A bolt cutter's two handles must spring apart when the hand relaxes, still press a little at full opening, and need no more than 20 N at 78 mm from their common pin to close empty. They are steel channels, 4.2 mm wide inside, that turn on a 4.9 mm pin by 17° each; from the pin's axis, x runs back along the handle, the inside of each channel's back lies at y = 19.8 mm as far as x = 104 mm and meets the walls in bends of 1.6 mm inside radius, and a stop block fills y = 5.4 to 8.4 mm at x = 27 to 34 mm. The spring has to live inside the channels, in damp tool boxes, and 100,000 are needed each year.

The room is long but only 4.2 mm wide, which suits a torsion spring: a short coil round the pin and one leg in each channel. I use 1.5 mm spring steel wire at a 6 mm mean radius. About 1.3 turns at 1.55 mm pitch take 3.6 mm of the width, and 3.7 mm when wound up.

So few turns alone would be stiff. The legs, 94 mm long, bend too and take over half of the wind-up. They reach x = 95 mm and pass over the stop blocks, with little to spare at full opening.

The rate is about 7.9 N mm per degree. With 8° left at full opening and 34° more to shut, the torque runs from 63 to 332 N mm, or 0.8 to 4.3 N at the hand. Closing winds the coil tighter.

The bore is wider than the pin, and the legs' thrust keeps the coil hooked against it. The wire is coiled on a former, then blackened and oiled.

With each handle 2.5° from shut, the legs are 21° apart. Coiled to that shape, the spring would stop pushing when the handles are only about 5° open in all. So it is coiled with its free legs 37° wider, about 58° apart: 29° to reach full opening, and the 8° left there. The model shows it free, as it is coiled.

The model, in FreeCAD:

```python
"""Return spring, drawn free, as it is coiled; its legs stand about 58° apart.

The origin is on the coil's axis, COIL_X (2.75 mm) behind the axis of the handles' pin, the centre rivet.
x runs back midway between the two handles.
"""

from math import atan2, cos, degrees, radians, sin, sqrt

import FreeCAD as App
import Part
from FreeCAD import Vector

HOLE_D = 5
SPRING_WIRE, COIL_R, COIL_PITCH = 1.5, 6, 1.55  # a torsion coil of music wire on the centre rivet
COIL_X = COIL_R - (SPRING_WIRE + HOLE_D) / 2  # the legs' thrust keeps the coil hooked against the rivet
LEG_TIP = (95, 18.8)  # bears on the back of each channel; the long legs take over half of the wind-up
AJAR, FULL_OPEN = 2.5, 17  # a handle's angle from shut, in the closed tool and at full opening
PRELOAD = 8  # degrees of wind-up left at full opening
REACH = Vector(
    LEG_TIP[0] * cos(radians(AJAR)) - LEG_TIP[1] * sin(radians(AJAR)) - COIL_X,
    LEG_TIP[0] * sin(radians(AJAR)) + LEG_TIP[1] * cos(radians(AJAR)),
    0,
)
LEG = sqrt(REACH.Length**2 - COIL_R**2)
LEG_ANGLE = degrees(atan2(REACH.y, REACH.x) - atan2(COIL_R, LEG))  # in the closed tool
LEG_ANGLE += FULL_OPEN - AJAR + PRELOAD / 2  # free
WRAP = 540 - 2 * LEG_ANGLE


def spring_path():
    """The wire's centre line, from the far leg's tip to the near one's."""
    z = COIL_PITCH * WRAP / 720
    helix = Part.makeHelix(COIL_PITCH, 2 * z, COIL_R).translated(Vector(0, 0, -z))
    coil = helix.rotated(Vector(0, 0, 0), Vector(0, 0, 1), 90 + LEG_ANGLE).Edges[0]
    start, end = coil.valueAt(coil.FirstParameter), coil.valueAt(coil.LastParameter)
    leg = Vector(LEG * cos(radians(LEG_ANGLE)), -LEG * sin(radians(LEG_ANGLE)), 0)
    return Part.Wire(
        [
            Part.makeLine(start + Vector(leg.x, -leg.y, 0), start),
            coil,
            Part.makeLine(end, end + leg),
        ]
    )


path = spring_path()
far_leg = path.Edges[0]
tip = far_leg.valueAt(far_leg.FirstParameter)
direction = far_leg.tangentAt(far_leg.FirstParameter)
profile = Part.Wire([Part.makeCircle(SPRING_WIRE / 2, tip, direction)])
spring = path.makePipeShell([profile], True, False, 0)

result = spring
Part.show(result)
```
